This is the outer cover of a centrifuge's lid, lifted with one hand and tested with a 400 N upward pull at its front edge. With x to the right and y to the rear of the rotor's axis, and heights from the deck, it is held to a steel plate whose upper face is at 22.5 mm, at (±95, -85) and (±78, 88); it covers steelwork 268 mm wide from y = -131 to 115, holds two 10 x 5 mm magnets at (0, -140) and (50, -140) with their lower faces at 7 mm, passes an 8 mm light rod on the axis, and takes two spring legs' push at (±103, 77), 17.7 mm high. Its hinge is at y = 110, 9 mm up; open near 90°, it must stop on the deck before a wall at y = 142, while in front of y = -138 the deck falls away at 47°, and outside x = ±140 its edges rise under the lid's sides, from deck height at y = -45 to 7.5 mm at y = 98; flame-retardant, wiped with ethanol, 3,000 a year for five years.

With 15,000 to make, a mould pays, and it forms cover, bosses, magnet sockets and spring ribs in one shot. PC-ABS V0 is tough and flame-retardant. Walls are 3 mm with 1.5° of draft.

The rear wall lies as far behind the hinge as the hinge stands above the deck, 9 mm. So the lid stops at 91.5° with this wall flat on the deck, about 9 mm short of the wall behind. The front edge overhangs the slope by 14 mm, which leaves about 17 mm for fingertips.

The pull puts 400 x 240 / 173 / 2 = 277 N on each front boss, which takes a metal M4 insert. Across these bosses, 67 mm behind the edge, roof and side walls (33,500 mm⁴) see 400 x 67 x 24.4 / 33,500 = 20 MPa. Close round each boss the roof is bent harder; that needs a test.

Two ribs, 12 mm wide, reach down from the roof to the spring legs.

CAD program (build123d, mm):

```python
"""Lid shell, drawn shut. Here z = 0 is the bench, and the deck lies at z = 228."""

import math
from build123d import *

def tan(angle):
    return math.tan(math.radians(angle))


CUT = Mode.SUBTRACT
SIDES = (1, -1)
WIDTH = 295
HEIGHT = 260
WALL = 3
DECK = 228
LID_SENSOR = (0, -9)
LID_SWITCH = (42, -9)
SHEET = 2
LID_DRAFT = 1.5
HINGE_Y, HINGE_Z = 110, 237
LID_HALF, LID_FRONT, LID_CORNER, LID_BOW = 145, -152, 33, 1800
LID_REAR = HINGE_Y + (HINGE_Z - DECK) * (1 + tan(LID_DRAFT)) - 0.05  # wide open, the rear wall lies flat on the deck
SKIRT = [(LID_FRONT - 5, 230), (108, 237.5), (LID_REAR - 4, 247.5), (LID_REAR + 5, 247.5)]  # its lower edge
LINER_T = 2
WINDOW_D = 8
RAIL_Z = 245
ARMOUR_Z, ARMOUR_T, SHELL_SCREWS = RAIL_Z + SHEET + LINER_T, 1.5, [(95, -85), (78, 88)]  # a steel plate from rail to rail
SPRING_WIRE = 2.3
SPRING_R = 7.5
SPRING_X = (77, 103)
SPRING_L = 36
SPRING_RIBS, SPRING_RIB = [(s * (SPRING_X[1] - 4.5), HINGE_Y - SPRING_L + 3) for s in SIDES], (12, 2.2)
MAGNETS, MAGNET_Z, MAGNET = [(LID_SENSOR[0], -140), (LID_SWITCH[0] + 8, -140)], 235, (10, 5)  # work the lid's sensor and switch


def outline(*corners):
    """A face through corners (x, y) or (x, y, radius)."""
    area = sum(a[0] * b[1] - a[1] * b[0] for a, b in zip(corners, corners[1:] + corners[:1]))
    with BuildSketch() as face:
        Polygon(*[c[:2] for c in corners[::1 if area > 0 else -1]], align=None)
        for corner in corners:
            if len(corner) == 3:
                fillet(face.vertices().sort_by_distance(corner[:2])[0], corner[2])
    return face.sketch


def spun(section):
    """A section (radius, height) turned about z."""
    with BuildPart() as piece:
        with BuildSketch(Plane.XZ):
            add(section)
        revolve()
    return piece.part


def turned(*corners):
    return spun(outline(*corners))


def bowed(half, front, rear, bow):
    """A plan with a bowed front."""
    corner = front + bow - math.sqrt(bow ** 2 - half ** 2)
    with BuildSketch() as plan:
        with BuildLine():
            Polyline((half, corner), (half, rear), (-half, rear), (-half, corner))
            ThreePointArc((-half, corner), (0, front), (half, corner))
        make_face()
    return plan.sketch


def drill(places, d, depth=6):
    """Holes through the sheet at these places of the piece that is being built."""
    with Locations(*places):
        Cylinder(d / 2, 2 * depth, mode=CUT)


def lid_form(inset=0):
    with BuildPart() as form:
        with BuildSketch(Plane.XY.offset(DECK)) as plan:
            add(bowed(LID_HALF - inset, LID_FRONT + inset, LID_REAR - inset, LID_BOW - inset))
            fillet(plan.vertices().group_by(Axis.Y)[0], LID_CORNER - inset)
            fillet(plan.vertices().group_by(Axis.Y)[-1], 6 - inset)
        extrude(amount=HEIGHT - inset - DECK, taper=LID_DRAFT)
        top = form.edges().group_by(Axis.Z)[-1]
        chamfer(top, 1) if inset else fillet(top, 4)
    return form.part


def under_skirt():
    with BuildPart() as room:
        with BuildSketch(Plane.YZ):
            add(outline((-250, SKIRT[0][1]), *SKIRT, (250, SKIRT[-1][1]), (250, 150), (-250, 150)))
        extrude(amount=WIDTH, both=True)
    return room.part


seat, roof = ARMOUR_Z + ARMOUR_T, HEIGHT - WALL
with BuildPart() as shell:
    add(lid_form())
    add([lid_form(WALL), under_skirt()], mode=CUT)
    with Locations(*[(s * x, y) for s in SIDES for x, y in SHELL_SCREWS]):  # bosses for M4 inserts
        add(turned((2.5, seat), (4.8, seat), (5, roof + 1), (2.5, roof + 1)))
    with Locations(*MAGNETS):
        r, z = MAGNET[0] / 2, MAGNET_Z
        add(turned((r + 0.1, z), (r + 1.3, z), (r + 1.6, roof + 1), (r - 0.7, roof + 1), (r - 0.5, z + MAGNET[1]), (r + 0.03, z + MAGNET[1])))
    with BuildSketch(Plane.XY.offset(roof)):  # the springs' legs press on these ribs
        with Locations(*SPRING_RIBS):
            Rectangle(*SPRING_RIB)
    extrude(amount=HINGE_Z + SPRING_R + SPRING_WIRE / 2 - roof, taper=0.6)
    drill([(0, 0, HEIGHT)], WINDOW_D + 0.1)

result = shell.part
```
